Round a 17 mm shaft on the bend axis of a robot's wrist, a second, hollow drive must turn independently at up to 4,300 rpm and carry 6.7 N m at peak from a belt pulley down to a mitre gear. Heights from the gears' apex: the gear (25 mm bore, 4 mm keyway) fills 23 to 44 mm, a 25 × 42 × 9 mm bearing 44 to 53 mm, a 28 × 37 × 6 mm oil seal begins at 54.5 mm, a 30 × 47 × 9 mm bearing fills 61 to 70 mm, and the pulley (42 mm bore) 72 to 85 mm. A bracket's boss comes down inside the pulley to 80 mm, the inner shaft widens from 17 mm at 69 mm to 20 mm at 73 mm, where a 20 × 28 × 6 mm seal must close the gap between the two, and assembly is from the pulley's end through the upper bearing; 1,500 a year.

The diameters grow from the gear to the pulley: 25, 28, 30 and 42 mm. The sleeve can then enter from the top, and the lower seal and bearing follow from below. It is C45, turned from both ends, with ground seats and a hardened, ground track for the outer seal. A 2.5 mm cone leads that seal onto the track.

The bore is 18 mm, half a millimetre clear of the inner shaft all round, and widens to 22 mm from 68 mm up, where that shaft grows. At the gear the wall is 3.5 mm. The usual keyseat for a 25 mm shaft is 4 mm deep and would break through, so a low key is used, 2.5 mm deep. It leaves 1 mm under the key, the thinnest place in the sleeve. A circlip below the gear holds it.

The head ends at 79 mm, 1 mm under the boss. The pulley is pressed onto its lower 7 mm, against a 46 mm collar. Inside, a 28 mm counterbore from 73 mm holds the inner seal.

CAD program (CadQuery, mm):

```python
"""Pivot sleeve."""

import cadquery as cq

KEY_LENGTH = 12
KEY_WIDTH = 4  # the thin tubes take a low key, and their hubs are ordered with its keyway
KEY_DEPTH = 2.5  # DIN 6885, in the shaft
BEARINGS = {"6002": (15, 32, 9), "6002RS": (15, 32, 9)}  # RS: sealed and greased; the others run in oil
SEALS = {"Tube seal": (28, 37, 6), "Pivot shaft seal": (20, 28, 6)}
CIRCLIP_GROOVE, CIRCLIP_SLOT = 23.9, 1.3  # DIN 471, for a 25 mm shaft
TIGHT = 0.0055  # on the radius of a bearing's seat: k5 on shafts, N7 in housings
LEAD = 0.6  # lead-in chamfer
MITRE_FRONT = 23
MITRE_BACK = 44
BELT_5_WIDTH, BELT_6_WIDTH = 15, 12
BELT_PLAY = 1
PULLEY_FLANGE = 1
BELT_6_Z = 78.5
BELT_5_Z = 99
# tops of the bearings under the two belts' pulleys
UPPER_DECK = BELT_5_Z - (BELT_5_WIDTH + BELT_PLAY) / 2 - PULLEY_FLANGE - 1
LOWER_DECK = BELT_6_Z - (BELT_6_WIDTH + BELT_PLAY) / 2 - PULLEY_FLANGE - 1

HUB_GRIP = 0.05  # interference of the pressed toothed rings
TUBE_TRACK = SEALS["Tube seal"][0]
TRACK_Z = MITRE_BACK + BEARINGS["6002"][2]  # where the cone begins, from a gear's apex
TRACK_CONE = 2.5
MITRE_KEY = (MITRE_FRONT + MITRE_BACK) / 2
SHORT_BEARING_Z = LOWER_DECK - BEARINGS["6002RS"][2]
PIVOT_BEARING_Z = UPPER_DECK - BEARINGS["6002RS"][2]
SLEEVE_TEETH = BELT_6_Z - (BELT_6_WIDTH + BELT_PLAY) / 2
SLEEVE_TOP, SLEEVE_SEAT = PIVOT_BEARING_Z - 1, 42
PIVOT_SEAL_Z = SLEEVE_TOP - SEALS["Pivot shaft seal"][2]
TUBE_CONE = [(TUBE_TRACK / 2 - 0.8, TRACK_Z), (TUBE_TRACK / 2, TRACK_Z + TRACK_CONE), (TUBE_TRACK / 2, SHORT_BEARING_Z)]

# profiles of (radius, height), from the bottom up
outside = [
    (12.5 - LEAD, 19.5), (12.5 + TIGHT, 19.5 + LEAD), (12.5 + TIGHT, TRACK_Z),
    *TUBE_CONE,
    (15 - LEAD, SHORT_BEARING_Z), (15 + TIGHT, SHORT_BEARING_Z + LEAD), (15 + TIGHT, LOWER_DECK),
    (17, LOWER_DECK), (17, LOWER_DECK + 0.7), (23, LOWER_DECK + 0.7), (23, SLEEVE_TEETH),
    ((SLEEVE_SEAT + HUB_GRIP) / 2, SLEEVE_TEETH), ((SLEEVE_SEAT + HUB_GRIP) / 2, SLEEVE_TOP - LEAD),
    (SLEEVE_SEAT / 2 - LEAD, SLEEVE_TOP),
]
inside = [
    (9, 19.5), (9, PIVOT_SEAL_Z - 5), (11, PIVOT_SEAL_Z - 2), (11, PIVOT_SEAL_Z),
    (14, PIVOT_SEAL_Z), (14, SLEEVE_TOP - LEAD), (14 + LEAD, SLEEVE_TOP),
]

sleeve = (
    cq.Workplane("XZ")
    .polyline(outside + inside[::-1])
    .close()
    .revolve(360, (0, 0, 0), (0, 1, 0))
)

key_plane = cq.Plane(origin=(25 / 2 - KEY_DEPTH, 0, MITRE_KEY), xDir=(0, 0, 1), normal=(1, 0, 0))
keyseat = cq.Workplane(key_plane).slot2D(KEY_LENGTH, KEY_WIDTH).extrude(6)

# the circlip lies against the front of the mitre gear
circlip_groove = (
    cq.Workplane("XY", origin=(0, 0, MITRE_FRONT - CIRCLIP_SLOT))
    .circle((2 * 25 - CIRCLIP_GROOVE) / 2)
    .circle(CIRCLIP_GROOVE / 2)
    .extrude(CIRCLIP_SLOT)
)

result = sleeve.cut(keyseat).cut(circlip_groove)
```
